A folding multicopter arm turns on a 10 mm pin between two fixed lugs. The pin's nut clamps the moving knuckle with 8 kN, so that friction holds the folded arm. The lugs mustn't be bent by that force, so this part carries it through one of them.

Datum is the end of the knuckle's bush, z = 0, on the pin's axis. The bush's flange is 18 mm across. The lug reaches from z = 0.3 to z = 14, with a reamed 14 mm bore. The pin's head or an 18 mm spring washer presses on your outer end.

Friction at the bush tries to turn the part with 9 N m, which would undo the nut. A fixed 4 mm dowel stands 2 mm out of the lug, 11.5 mm from the axis, to stop it; the last 0.4 mm of it is chamfered. Wet and dusty; 800 a year.

The part must slide in the lug, pass 8 kN along the pin and refuse to turn. I turn it from 303 stainless, which needs no coating on a sliding fit, and ream and part it off in the same chucking.

The body is 13.97 mm across, with a 10 mm bore, and 14.5 mm long. That is 0.5 mm more than the lug's far face, so that a stiff flange stays off the lug and the whole clamping force reaches the bush. At the chamfered end face, 62 mm² carries 8 kN: 129 MPa.

A flange of 26 × 4 mm reaches out to the dowel. A milled notch, 4.3 mm wide and open at the rim, straddles it. The dowel takes 9/0.0115 = 780 N, which on 4 × 1.1 mm, below the dowel's chamfer, is 177 MPa. The notch lets the sleeve slide as the bush wears.

The flange owes its thickness to the spring washer, whose rim presses 2 mm outside the body. That puts 8,000 × 2/(2π × 7) = 364 N mm on each millimetre of the flange's root, and 6 × 364/4² = 136 MPa, where 303 yields at about 240 MPa. A flange of 1.5 mm would see 970 MPa: it would fold onto the lug and load it. I ask the pin's designer for a grip of 64.5 mm, 2.5 mm more than the thin flange would take, so that the nut still gets its full thread.

The part in FreeCAD (millimetres):

```python
"""Pin sleeve. Slides in one lug and hands the pin's clamping force to the knuckle, whatever play the fork has. A dowel in the flange's notch takes the friction, so that folding can't undo the nut."""

import FreeCAD as App
import Part
from FreeCAD import Vector

PIN_D = 10
PIN_SLEEVE = (14, 14.5)
PIN_SLEEVE_FLANGE = (26, 4)  # thick enough for the spring washer, which presses outside the body
SLEEVE_DOWEL_R = 11.5
SLEEVE_NOTCH = 4.3


def turned(profile):
    """A solid of revolution about z from (radius, z) points."""
    points = [Vector(r, 0, z) for r, z in profile]
    face = Part.Face(Part.makePolygon(points + points[:1]))
    return face.revolve(Vector(0, 0, 0), Vector(0, 0, 1), 360)


PIN_SLEEVE_R = (PIN_SLEEVE[0] - 0.03) / 2
PIN_SLEEVE_PROFILE = [(PIN_SLEEVE_R - 0.3, 0), (PIN_SLEEVE_R, 0.3), (PIN_SLEEVE_R, PIN_SLEEVE[1]), (PIN_SLEEVE_FLANGE[0] / 2, PIN_SLEEVE[1]), (PIN_SLEEVE_FLANGE[0] / 2, PIN_SLEEVE[1] + PIN_SLEEVE_FLANGE[1])]

sleeve = turned([(PIN_D / 2, 0), *PIN_SLEEVE_PROFILE, (PIN_D / 2, PIN_SLEEVE_PROFILE[-1][1])])

# the notch, open to the flange's rim
r = SLEEVE_NOTCH / 2
z = PIN_SLEEVE[1]
x_out = -PIN_SLEEVE_FLANGE[0] / 2 - r
a = Vector(x_out, -r, z)
b = Vector(-SLEEVE_DOWEL_R, -r, z)
c = Vector(-SLEEVE_DOWEL_R, r, z)
d = Vector(x_out, r, z)
notch = Part.Wire([
    Part.LineSegment(a, b).toShape(),
    Part.Arc(b, Vector(-SLEEVE_DOWEL_R + r, 0, z), c).toShape(),
    Part.LineSegment(c, d).toShape(),
    Part.LineSegment(d, a).toShape(),
])
sleeve = sleeve.cut(Part.Face(notch).extrude(Vector(0, 0, PIN_SLEEVE_FLANGE[1])))

result = sleeve
Part.show(result)
```
